The rotating bell of a drone motor needs a shaft to run in two bearings. The motor's torque goes from bell to propeller hub directly, not through this part.

Heights are along the axis, from the motor's mounting face.
- Bearings: 12 mm bore, at 1 to 7 mm and 24 to 30 mm, with a loose spacer between their inner rings.
- Bell: 12 mm bore from 30 to 39 mm, then a 16 mm recess up to its top at 41 mm.
- Propeller hub: stands on the bell, with a 16 mm recess 2.5 mm deep. It must run true to the axis.
- Lift of up to 145 N pulls the bell upwards and must end in the lower bearing's inner ring.
- Below the lower bearing, the space is free down to -5 mm.
- 3,900 rpm, in damp and spray.
- Yearly need: 1,800.

With no torque to carry, the shaft has to locate three things on one axis and hold the lift. I turn it from stainless 303, which machines freely and stands the damp, and grind the journal and the bell's seat.

The journal is 12 mm. From 30 mm up it grows to 12.04 mm, a press fit in the bell. A 15.96 mm head lies on the bell at 39 mm and rises to 43 mm, so its upper 2 mm centre the hub, with 0.5 mm left above it.

The head also takes the lift: the bell pushes up on it, and an M5 screw with a washer at the foot passes the force to the lower inner ring. The shaft ends at 1.3 mm, 0.3 mm inside the bearing's face. The washer therefore clamps the rings and spacer, not the shaft's end. The thread is 12 mm deep.

The model, in FreeCAD:

```python
"""Motor shaft."""

from math import radians, tan
import FreeCAD as App
import Part
from FreeCAD import Vector

PITCH = {3: 0.5, 4: 0.7, 5: 0.8, 6: 1}
SHAFT_D = 12
BEARING_H = 6
BEARING_Z = (1, 24)
SHAFT_PRESS = 0.04  # in the bell
HEAD_D = 16
HEAD_Z = 39
HEAD_H = 4
SHAFT_END = 1.3
SHAFT_THREAD_L = 12


def half_section(points):
    """The face that is revolved: (r, z) about z."""
    corners = [Vector(r, 0, z) for r, z in points]
    return Part.Face(Part.makePolygon(corners + corners[:1]))


def tapped(d, depth):
    """A blind tapped hole, down from z = 0, drilled three pitches deeper."""
    core, drilled = (d - PITCH[d]) / 2, depth + 3 * PITCH[d]
    face = half_section([(0, 0), (d / 2, 0), (d / 2, -depth), (core, -depth), (core, -drilled), (0, -drilled - core * tan(radians(20)))])
    return face.revolve(Vector(0, 0, 0), Vector(0, 0, 1), 360)


r, end, seat, top = SHAFT_D / 2, SHAFT_END, BEARING_Z[1] + BEARING_H - 0.3, HEAD_Z + HEAD_H
shaft = half_section([(0, end), (r - 0.4, end), (r, end + 0.4), (r, seat), (r + SHAFT_PRESS / 2, seat + 0.3), (r + SHAFT_PRESS / 2, HEAD_Z),
                      (HEAD_D / 2 - 0.02, HEAD_Z), (HEAD_D / 2 - 0.02, top - 0.5), (HEAD_D / 2 - 0.5, top), (0, top)]).revolve(Vector(0, 0, 0), Vector(0, 0, 1), 360)
hole = tapped(5, SHAFT_THREAD_L)
hole.Placement = App.Placement(Vector(0, 0, end), App.Rotation(Vector(1, 0, 0), 180))

result = shaft.cut(hole)
Part.show(result)
```
